Each castor of a 120 kg indoor robot hangs 10 mm below the steel floor plate, and something must fill that gap. 400 a year.

The castor's swivel head is 50 mm in diameter with a 1 mm round at its edge, and its top is flat. One M12 bolt rises from its middle, through the gap and through a 12.5 mm hole in the plate, into a threaded post that stands on the plate, a hexagon 27 mm across flats. The plate is 4 mm thick. That bolt clamps the whole stack with up to 36 kN.

In use a castor carries up to 600 N, and its wheel trails 38 mm behind the bolt, so the joint is also rocked as the wheel swivels. The underside of the robot gets wet now and then.

With only 10 mm to fill and one bolt through the middle, this is a plain ring. What matters is that its faces are flat and parallel, so I turn it from 6061-T6 bar, drill it and part it off. Aluminium needs no coating here.

The outside diameter is 48 mm, exactly the flat left on the castor's head inside its 1 mm round. That gives the widest base against the rocking load without overhanging the head. The bore is 12.5 mm, like the hole in the plate.

The upper edge has a 0.5 mm chamfer, and tumbling takes off the remaining burrs. Inside that chamfer the upper face measures π/4 x (47² − 12.5²) = 1,612 mm², but the bolt load comes down through the post, and 4 mm of plate spreads it only a little. Under the post alone the area is 0.866 x 27² − π/4 x 12.5² = 509 mm². Even with no spread at all, 36 kN of bolt load presses the ring there with about 71 MPa, still far below the alloy's yield.

The part in CadQuery (millimetres):

```python
"""Castor spacer."""

import cadquery as cq

WALL = 3
SKIRT_TOP = 172
PLATE_T = 4
PLATE_Z = SKIRT_TOP - WALL
CASTOR_H = 155
STEM_HOLE = 12.5
SPACER_D = 48


length = PLATE_Z - PLATE_T - CASTOR_H
result = (
    cq.Workplane("XY")
    .circle(SPACER_D / 2)
    .extrude(length)
    .faces(">Z")
    .edges()
    .chamfer(0.5)
    .faces(">Z")
    .workplane(origin=(0, 0, length))
    .hole(STEM_HOLE)
)
```
